- A soft hand grip for the pull handle of a garden cart.
- It sits on a steel tube of 16 mm diameter with a powder coat 0.07 mm thick.
- The tube is straight for 130 mm, with a bend of 40 mm radius at each end.
- The tube forms a closed loop, already welded and coated when the grip is fitted, so there is no free end to slide it over.
- The hand pulls across it with up to 300 N. It must not turn or creep along the tube.
- Sun, rain, frost and muddy gloves.
- 30,000 a year.

With no free end, the grip has to go on from the side. It is a sleeve slit along its whole length: it opens over the tube and is glued to it and in the slit.

EPDM stands sun and weather, and one extruded section, cut to 130 mm, fills the straight without running into the bends.

The coated tube measures 16.14 mm, so a 16.2 mm bore lies close to it and leaves room for a thin film of adhesive. The outside is 25 mm. Over a palm 80 mm wide, 300 N then presses with 0.15 MPa, against 0.23 MPa on the bare tube. The slit is 0.5 mm wide.

The part in CadQuery (millimetres):

```python
"""Grip."""

import cadquery as cq

GRIP_D, GRIP_BORE, GRIP_L, GRIP_SLIT = 25, 16.2, 130, 0.5  # slit underneath, so that it goes on after the coat


def make_ring(outer, bore, length):
    """A plain sleeve along Z, standing on z = 0."""
    return cq.Workplane("XY").circle(outer / 2).circle(bore / 2).extrude(length)


grip = make_ring(GRIP_D, GRIP_BORE, GRIP_L).cut(
    cq.Workplane("XY").box(GRIP_SLIT, GRIP_D, GRIP_L, centered=(True, False, False)).translate((0, -GRIP_D, 0))
)

result = grip
```
